The lowest quarter of a 10 kV transformer coil has 341 turns, carries 8.3 A and works at 7.7 V a turn; it will be cast in epoxy. Heights are from the coil's foot. It is wound on glass mesh whose outside is two half circles of radius 139.5 mm, with centres 62 mm apart, and the resin's outer skin is at radius 165, but for a flat front 178 mm ahead of the front centre. Glass packing bounds it at 45 and 162 mm. Wires may leave only at the upper face, through a 14 mm spacer. One end goes to a brass terminal at the front, on the centre line at 89 mm. The other meets the next section's wire 22 mm to the right, between 104 and 119 mm. Both joints lie 171.5 mm ahead of the front centre; the terminal's hole is 5 mm wide and takes its wire from above. Build 900 a year.

Both ends must leave at the top, so the number of layers has to be even. Eight layers of 42 or 43 turns make 341. At 2.45 mm over the enamel, 43 turns take 105 mm of the 117 available.

The wire is 2.36 mm copper, so 8.3 A gives 1.9 A/mm². Layers are 2.75 mm apart, including 0.3 mm of glass mesh that insulates them and draws resin in. Neighbouring layers differ by at most 2 × 43 × 7.7 = 660 V. The pack ends at radius 161.5, leaving 3.5 mm for the outer wall.

The section is one unbroken length, since a joint inside the pack could never be reached again. Its finish is folded back and twisted into a stouter tail, which leaves through the spacer and runs down to the terminal. The start comes out singly beside it and turns down to the lap with its neighbour.

The part in build123d (millimetres):

```python
"""HV bottom section. The lowest of four: one unbroken enamelled wire, from its start through eight layers to its tail.
Glass mesh between the layers insulates them and draws the resin in.
Here z = 0 is the section's underside, 45 above the coil's foot; the front is toward -Y, with the front centre at y = -27."""

from math import radians, sin, sqrt, tan
from build123d import *

FRONT, REAR = -1, 1  # the HV side and the LV side
HV_WIRE = 2.36
COIL_H = 600
CENTRE = {FRONT: -27, REAR: 35}
WINDING_IN = 139.5
ENAMELLED_D, INTERLAYER_T = 2.45, 0.3  # two plies of glass mesh lie under each layer of wire
LINE_LAYERS = (43, 43, 43, 43, 43, 42, 42, 42)
LAYER_PITCH = ENAMELLED_D + INTERLAYER_T
WINDING_OUT = WINDING_IN + len(LINE_LAYERS) * LAYER_PITCH
SECTION_NAMES = ("HV bottom section", "HV lower tap section", "HV upper tap section", "HV top section")
SECTIONS, SECTION_H, SECTION_GAP = len(SECTION_NAMES), 117, 14
SECTION_Z = [COIL_H / 2 + (k - SECTIONS / 2) * (SECTION_H + SECTION_GAP) + SECTION_GAP / 2 for k in range(SECTIONS)]
FACE_Y = -205
BOSS_H = 20
INSERT_PROUD = 0.5
TERMINAL_Y = FACE_Y - BOSS_H - INSERT_PROUD
TERMINAL_MID, LINE_SPAN, TAP_COLUMNS, TAP_PITCH = 289, 400, 45, 42
LINE_ENDS = {end: (0, TERMINAL_MID + end * LINE_SPAN / 2) for end in (1, -1)}
TAPS = {(column, row): (column * TAP_COLUMNS / 2, TERMINAL_MID + (row + column / 4) * TAP_PITCH) for column in (1, -1) for row in (1, 0, -1)}
INSERT_D = 16
INSERT_CROSS = 27
TAIL_D, TAIL_PLAY, TAIL_BEND, TAIL_OFF, TAIL_ROOT = 2 * ENAMELLED_D, 0.1, 6, 4, 3
TAIL_LAP = 10
TAIL_Y = TERMINAL_Y + INSERT_CROSS
BOW_LANE, BOW_H = 6, 20  # tails 4 and 5 come out beside their inserts, and get their length from a bow
TAILS = {
    "A": (LINE_ENDS[1], 3, 8, 0), "X": (LINE_ENDS[-1], 0, 8, 0),
    "2": (TAPS[-1, -1], 1, 8, -TAP_COLUMNS / 2), "3": (TAPS[1, -1], 2, 8, TAP_COLUMNS),
    "4": (TAPS[-1, 0], 1, 7, -BOW_LANE), "5": (TAPS[1, 0], 2, 7, BOW_LANE),
    "6": (TAPS[-1, 1], 1, 6, -TAP_COLUMNS), "7": (TAPS[1, 1], 2, 6, TAP_COLUMNS / 2),
}
START_LANE = TAP_COLUMNS / 2
START_APART = 5
START_RUN, START_JOG, START_LAP = 40, 10, 15


def oblong(radius):
    """The plan of a coil surface about its limb."""
    with BuildSketch(mode=Mode.PRIVATE) as plan:
        with Locations((0, (CENTRE[REAR] + CENTRE[FRONT]) / 2)):
            SlotCenterToCenter(CENTRE[REAR] - CENTRE[FRONT], 2 * radius, rotation=90)
    return plan.sketch


def ring(outside, bore, height):
    with BuildPart() as part:
        with BuildSketch():
            add(outside)
            add(bore, mode=Mode.SUBTRACT)
        extrude(amount=height)
    return part.part


def oblong_tube(inner, outer, height):
    return ring(oblong(outer), oblong(inner), height)


def bent(points, radius):
    """The centre line of a rod or bar with one bend radius."""
    points = [Vector(p) for p in points]
    with BuildLine(mode=Mode.PRIVATE) as line:
        start = points[0]
        for before, corner, after in zip(points, points[1:], points[2:]):
            back, on = (before - corner).normalized(), (after - corner).normalized()
            half = radians(back.get_angle(on)) / 2
            leg = radius / tan(half)
            Line(start, corner + back * leg)
            start = corner + on * leg
            ThreePointArc(corner + back * leg, corner + (back + on).normalized() * (radius / sin(half) - radius), start)
        Line(start, points[-1])
    return line.wire()


def layer_radius(layer):
    """To the middle of the wire; layer 1 lies at the bore."""
    return WINDING_IN + layer * LAYER_PITCH - ENAMELLED_D / 2


def layer_edge(k, layer, lane):
    """The point of section k's end face beside which a layer ends, and the way out of that face. The two sections of a half start at
    the gap between them, and every layer runs the whole width; a glass cord spaces the turns of the tap layers out."""
    way = 1 if (k + layer) % 2 == 0 else -1
    return Vector(lane, CENTRE[FRONT] - sqrt(layer_radius(layer) ** 2 - lane**2), SECTION_Z[k] + SECTION_H * (way > 0)), Vector(0, 0, way)


def tail_corners(terminal):
    """Centre line of a tail in the coil's frame: out through the gap, and under the coil's face to its insert's axis."""
    (x, z), k, layer, lane = TAILS[terminal]
    edge, way = layer_edge(k, layer, lane)
    root, bow = edge + way * TAIL_OFF, z - way.Z * BOW_H
    turns = [] if lane == x else [(lane, z)] if abs(lane) > abs(x) else [(lane, bow), (x, bow)]
    return [root, *(Vector(across, TAIL_Y, height) for across, height in ((lane, root.Z), *turns, (x, z)))]


def start_corners(k):
    """Centre line of a section's start: from its first layer to the middle of the gap, out, and under the face to the lap."""
    end, hand = 1 if k >= SECTIONS / 2 else -1, (-1) ** k
    far_edge, way = layer_edge(k, 1, -end * START_LANE)
    edge = far_edge - way * SECTION_H + Vector(hand * START_APART / 2, 0)
    gap = edge - way * (SECTION_GAP / 2)
    lap_x = far_edge.X + hand * (ENAMELLED_D + TAIL_PLAY / 2) / 2
    stations = ((gap.X, 0), (gap.X, START_RUN), (lap_x, START_RUN + START_JOG), (lap_x, START_RUN + START_JOG + START_LAP))
    return [edge, gap, *(Vector(x, TAIL_Y, gap.Z + end * run) for x, run in stations)]


def trimmed(corners, start, end):
    """The corners of a centre line that is shortened by so much at its two ends."""
    first, last = (corners[at] + (corners[on] - corners[at]).normalized() * short for at, on, short in ((0, 1, start), (-1, -2, end)))
    return [first, *corners[1:-1], last]


def swept(corners, radius, d, bore=0):
    """A round wire, rod or tube along a centre line with one bend radius."""
    path = bent(corners, radius)
    with BuildPart() as run:
        with BuildSketch(Plane(corners[0], z_dir=corners[1] - corners[0])):
            Circle(d / 2)
            if bore:
                Circle(bore / 2, mode=Mode.SUBTRACT)
        sweep(path=path)
    return run.part


def tail(terminal):
    _, k, layer, lane = TAILS[terminal]
    edge, way = layer_edge(k, layer, lane)
    twist = swept(trimmed(tail_corners(terminal), -TAIL_ROOT, INSERT_D / 2 - TAIL_LAP), TAIL_BEND, TAIL_D)
    with BuildPart() as wire:
        with BuildSketch(Plane(edge, x_dir=(CENTRE[FRONT] - edge.Y, lane, 0), z_dir=way)):
            SlotOverall(2 * HV_WIRE, HV_WIRE)
        extrude(amount=TAIL_OFF)
        add(twist)
    return wire.part


def section_ends(k):
    """The wire that stands out of a section, in the coil's frame."""
    return [swept(start_corners(k), TAIL_BEND, ENAMELLED_D), *(tail(terminal) for terminal, (_, section, *_) in TAILS.items() if section == k)]


k = 0

layers, ends = oblong_tube(WINDING_IN, WINDING_OUT, SECTION_H), section_ends(k)
with BuildPart() as section:
    add(layers)
    with Locations((0, 0, -SECTION_Z[k])):
        add(ends)

result = section.part
```
